Wet gels drip over a gel imager's drawer, and this cover keeps the lamps in the pan below dry; 1,500 a year. Heights are from the top of the pan's side walls, depths from the drawer front's rear face. The pan is 253 mm wide and 304 mm deep, with M4 nuts in its sides 17 mm down, at 70.5 and 276.5 mm. Between them each side wall is cut down by 15 mm over a length of 146 mm, centred at 175.5 mm, to leave finger room. A 226 x 160 x 3 mm quartz window, centred at 163.5 mm, needs 210 x 140 mm clear. A lift-out tray, 260 x 246 mm with 3 mm walls, rests 3 mm up from 15.5 mm back; it must find its place within 0.5 mm, and fingers reach under its sides. A hand loads it with 20 N. A sensor board hangs 9 mm down on screws at ±49 mm, 25.5 mm back. Two slots, 40 x 5 mm, take a shield's tabs at ±75 mm, 7.5 mm back. Foam tape, 8 x 3 mm, closes the gap of about 2 mm between this cover's front edge and the drawer front. Everything passes an opening 275 mm wide and 90 mm high, its top 25 mm up and its upper corners sloping from ±137.5 x 9.5 to ±125.5 x 25 mm.

Seats, guides and a drip-proof top in one piece point to injection moulding, in PC-ABS V0 with 3 mm walls. The top rests on the pan's side walls, which take the 20 N, and a skirt laps 23 mm down outside them. Its screw slots open downward, so the mould needs no side cores. Ribs at the screws narrow the 1.5 mm gap to the pan to about 0.2 mm, so tightening hardly bends the skirt.

The window lies flush in a 3 mm rebate with 1 mm round it for a soft, sealed bond. A 7 mm kerb stops liquid at the front edge.

A ridge 4 mm high centres the tray from inside. Its 32° slope gives 2.5 mm of lead, which with 0.5 mm of play catches a tray set down 3 mm aside. Finger notches 14 mm deep lie at both sides.

The shield's guides are open at their outer ends to drain. The raised rear has bevelled top edges, since square ones would strike the opening's sloping corners.

The part in FreeCAD (millimetres):

```python
"""Deck. The top of the pan's side walls is at z = 105, the drawer front's rear face at y = 28.5."""

import FreeCAD as App
import Part
from FreeCAD import Vector
from math import cos, radians, sin, tan

WALL = 3
DRAFT = 1
CORNER_R, TIGHT_R = WALL / 2, 0.9  # inside corners of the mouldings; the smaller where glass, sheet or a tab sits beside them
THROAT_Y = 36
GASKET_T = 6
SEAL_RIB = (1.2, 3)
SQUEEZE = 1.5
PAN_X = 126.5
FIELD_Y = 192
PAN_FRONT = THROAT_Y - GASKET_T + SQUEEZE - SEAL_RIB[1]
PAN_REAR = 333
DECK_X, DECK_Z, SKIRT_Z, HUMP_Z, DECK_REAR = 131, 108, 82, 126, PAN_REAR + 4
HUMP_HORN, HUMP_FRONT, HUMP_BEVEL = 284, (116, 292, 15), ((126, 0, HUMP_Z), (0.8, 0, 0.6))
SEAT_H, SEAT_LEAD, SEAT_GAP = 4, 32, (172, 200)  # the ridge under the tray draws it in from 3 mm aside
KERB_Y = 33.5
KERB_H = 7
NOTCH_Y, NOTCH_L, NOTCH_X, NOTCH_Z = 204, 116, 123.5, 94
WINDOW = (226, 160, 3)
SHIELD_SLOT = (40, 5, 6)  # takes a tab of the optional UV shield, with its magnet
SHIELD_AT = (75, KERB_Y + SHIELD_SLOT[1] / 2)
TRAY = ((130, 44, 12), (130, 290, 22))
FIELD = (210, 140)
SENSOR_Y = 54
SENSOR_Z = 96
SENSOR_HOLES = ((-49, 0), (49, 0))


def level(z, x=0, y=0):
    return App.Placement(Vector(x, y, z), App.Rotation())


def sides(x, points):
    """Places at (y, z) on both sides of the product, facing outward."""
    return [
        App.Placement(Vector(side * x, y, z), App.Rotation(Vector(0, side, 0), Vector(0, 0, 1), Vector(side, 0, 0), "ZXY"))
        for side in (1, -1)
        for y, z in points
    ]


DECK_FRONT = (Vector(0, PAN_FRONT + 0.3, SKIRT_Z), Vector(0, -1, 0.06))  # it leans, so that the mould's halves shut on it
DECK_POINTS = [(99, 88), (305, 88)]
DECK_SCREWS = sides(DECK_X, DECK_POINTS)


def beyond(point, normal):
    """A block that fills the space on the normal's side of a plane."""
    block = Part.makeBox(1000, 1000, 1000, Vector(-500, -500, 0))
    block.Placement = App.Placement(point, App.Rotation(Vector(0, 0, 1), normal))
    return block


def corners(points):
    """Each corner with its radius and the directions of the sides before and after it."""
    found = []
    for i, (u, v, r) in enumerate(points):
        here = Vector(u, v, 0)
        last = Vector(points[i - 1][0], points[i - 1][1], 0)
        following = points[(i + 1) % len(points)]
        after = Vector(following[0], following[1], 0)
        found.append((here, r, (here - last).normalize(), (after - here).normalize()))
    return found


def outline(points, half=False, grow=0):
    """Counterclockwise corners (u, v, radius), with their mirror images if half."""
    points = [*points, *((-u, v, r) for u, v, r in points[::-1] if half)]
    if not grow:
        return points
    grown = []
    for p, r, a, b in corners(points):
        k = grow / (1 + a.dot(b))
        if r:
            r += grow if a.cross(b).z > 0 else -grow
        grown.append((p.x + k * (a.y + b.y), p.y - k * (a.x + b.x), r))
    return grown


def rectangle(size, radius, grow=0):
    x, y = size[0] / 2 + grow, size[1] / 2 + grow
    return outline(((x, -y, radius), (x, y, radius)), True)


def wire(points, z=0):
    """The closed wire of an outline, with its corners rounded."""
    bends = []
    for p, r, a, b in corners(points):
        p = p + Vector(0, 0, z)
        if r:
            turn = a.getAngle(b) / 2
            reach = r * tan(turn)
            middle = p + (b - a).normalize() * (r / cos(turn) - r)
            bends.append((p - a * reach, middle, p + b * reach))
        else:
            bends.append((p, None, p))
    edges = []
    for i, (start, middle, end) in enumerate(bends):
        edges.append(Part.LineSegment(bends[i - 1][2], start).toShape())
        if middle is not None:
            edges.append(Part.Arc(start, middle, end).toShape())
    return Part.Wire(edges)


def prism(plane, shape, depth, draft=0):
    """The shape drawn on the plane and extruded; it narrows by draft degrees."""
    end = outline(shape, grow=-abs(depth) * tan(radians(draft)))
    part = Part.makeLoft([wire(shape), wire(end, depth)], True, True)
    part.Placement = plane
    return part


def rounded(part, z, radius):
    """The part with the rim of its face at height z rounded."""
    return part.makeFillet(radius, [e for e in part.Edges if abs(e.CenterOfMass.z - z) < 0.01])


def pins(d, height, draft):
    """Drafted cones that rise from the sensor's holes, d across at the start."""
    top = d / 2 - height * sin(radians(draft))
    return [Part.makeCone(d / 2, top, height, Vector(x, SENSOR_Y - y, SENSOR_Z)) for x, y in SENSOR_HOLES]


def skirt(inset, top):
    """The deck's plan, drafted from the skirt's lower edge up to top."""
    x = DECK_X - inset
    return prism(level(SKIRT_Z), outline(((x, 0, 0), (x, DECK_REAR - inset, 6 - inset)), True), top - SKIRT_Z, DRAFT)


def hump(inset=0):
    """The deck's raised rear; inset gives the faces that lie so far inside it."""
    x, rear = DECK_X - inset - 0.6, DECK_REAR - inset - 0.6
    plan = ((HUMP_FRONT[0] + inset / 3, HUMP_FRONT[1] + inset, HUMP_FRONT[2]), (x, HUMP_HORN + 1.7 * inset, 0 if inset else 1.5), (x, rear, 6 - inset))
    body = prism(level(DECK_Z - 2 * inset), outline(plan, True), HUMP_Z - DECK_Z + inset, DRAFT)
    (px, py, pz), (nx, ny, nz) = HUMP_BEVEL
    for side in (1, -1):
        normal = Vector(side * nx, ny, nz)
        body = body.cut(beyond(Vector(side * px, py, pz) - normal * inset, normal))
    return body.Solids[0]


def deck_body():
    """Skirt, front kerb and rear hump, both blended into the top."""
    kerb = prism(level(DECK_Z), outline(((DECK_X - 0.6, 2, 0), (DECK_X - 0.6, KERB_Y, 1)), True), KERB_H, DRAFT)
    body = skirt(-WALL, DECK_Z).multiFuse([kerb, rounded(hump(), HUMP_Z, 1)]).removeSplitter()
    top = [f for f in body.Faces if abs(f.CenterOfMass.z - DECK_Z) < 0.1][0]
    rim = top.OuterWire
    body = body.makeFillet(TIGHT_R, [e for w in top.Wires if not w.isSame(rim) for e in w.Edges])
    return body.common(skirt(0, HUMP_Z + 1)).cut(beyond(*DECK_FRONT)).removeSplitter()


def notches(grow=0):
    """Finger room under the tray's two handles."""
    ends = []
    for z, length, x in ((NOTCH_Z - grow, NOTCH_L + grow, NOTCH_X - grow), (DECK_Z + 1, NOTCH_L + 16 + 2.3 * grow, NOTCH_X - 0.5 - grow)):
        near, far = NOTCH_Y - length / 2, NOTCH_Y + length / 2
        ends.append(wire([(x, near, 0), (x + 20, near, 0), (x + 20, far, 0), (x, far, 0)], z))
    notch = Part.makeLoft(ends, True, True)
    edges = [e for e in notch.Edges if e.CenterOfMass.z < DECK_Z and e.CenterOfMass.x < NOTCH_X + 11]
    notch = notch.makeFillet(CORNER_R + grow, edges)
    return [notch, notch.mirror(Vector(0, 0, 0), Vector(1, 0, 0))]


def deck_room():
    """The room under the deck, open at the front."""
    dome = Part.makeSolid(hump(WALL + CORNER_R).makeOffsetShape(CORNER_R, 0.0001, True))
    room = skirt(WALL, DECK_Z - WALL).cut(notches(WALL))
    edges = []
    for e in room.Edges:
        c = e.CenterOfMass
        on_top = c.z > DECK_Z - WALL - 0.1
        on_side = abs(c.x) > DECK_X - WALL - 0.5 and abs(c.y - NOTCH_Y) < NOTCH_L and c.z > SKIRT_Z + 1
        if on_top or on_side:
            edges.append(e)
    return room.makeFillet(TIGHT_R, edges).fuse(dome).removeSplitter()


def shield_guides():
    """Each holds a tab of the shield against the kerb; its outer end is open, so that it drains."""
    (length, width, high), rib = SHIELD_SLOT, 2
    near, far, rear = SHIELD_AT[0] - length / 2, SHIELD_AT[0] + length / 2, KERB_Y + width
    plan = ((near - rib, KERB_Y - 1, 0), (near, KERB_Y - 1, 0), (near, rear, 0.5), (far, rear, 0.5), (far, rear + rib, 0.5), (near - rib, rear + rib, 2.5))
    opposite = [(-u, v, r) for u, v, r in plan[::-1]]
    return [prism(level(DECK_Z), outline(points), high, DRAFT) for points in (plan, opposite)]


def window_seat():
    plane = level(DECK_Z, y=FIELD_Y)
    return [
        rounded(prism(plane, rectangle(WINDOW, 4, 1), -WINDOW[2], DRAFT), DECK_Z - WINDOW[2], TIGHT_R),
        prism(plane, rectangle(FIELD, 4, 3), -WINDOW[2] - WALL, DRAFT),
    ]


def screw_slots():
    return [prism(p, outline(((3.4, -18, 0), (2.2, 2.4, 2.1)), True), -5) for p in DECK_SCREWS]


def make_deck():
    deck = deck_body().cut(deck_room())

    pad = prism(level(DECK_Z - 1, y=FIELD_Y), rectangle(WINDOW, 6, 4), 1 - WINDOW[2] - WALL, DRAFT)
    deck = deck.fuse(pad).removeSplitter()
    edges = []
    for e in deck.Edges:
        c = e.CenterOfMass
        if abs(c.z - DECK_Z + WALL) < 0.01 and abs(c.x) < WINDOW[0] / 2 + 4.1 and abs(c.y - FIELD_Y) < WINDOW[1] / 2 + 4.1:
            edges.append(e)
    deck = deck.makeFillet(CORNER_R, edges)

    seat = prism(level(DECK_Z), outline(TRAY, True, -WALL - 0.5), SEAT_H, SEAT_LEAD)
    seat = seat.cut(prism(level(DECK_Z), outline(TRAY, True, -WALL - 4.2), SEAT_H, -3))
    seat = seat.cut(prism(level(DECK_Z, y=SEAT_GAP[0]), rectangle((300, SEAT_GAP[1]), 1), SEAT_H + 1, -12))
    added = [*seat.Solids, *shield_guides(), *pins(6, DECK_Z - 1 - SENSOR_Z, -DRAFT)]
    for p in DECK_SCREWS:
        added.append(prism(p, outline(((5, -6, 0), (4.8, 5, 4)), True), -2))
    within = skirt(1, DECK_Z - 1).fuse(hump(1)).removeSplitter()
    for x in (PAN_X + 1.2, -PAN_X - 1.2):
        for y, _ in DECK_POINTS:
            rib = prism(level(SKIRT_Z, x, y), rectangle((2, 10), 0.3), HUMP_Z - SKIRT_Z, -0.5)
            added.extend(rib.common(within).Solids)
    deck = deck.multiFuse(added).removeSplitter()

    removed = [*notches(), *window_seat(), *screw_slots(), *pins(2.4, DECK_Z - WALL - SENSOR_Z, 0.5)]
    return deck.cut(removed).removeSplitter()


result = make_deck()
Part.show(result)
```
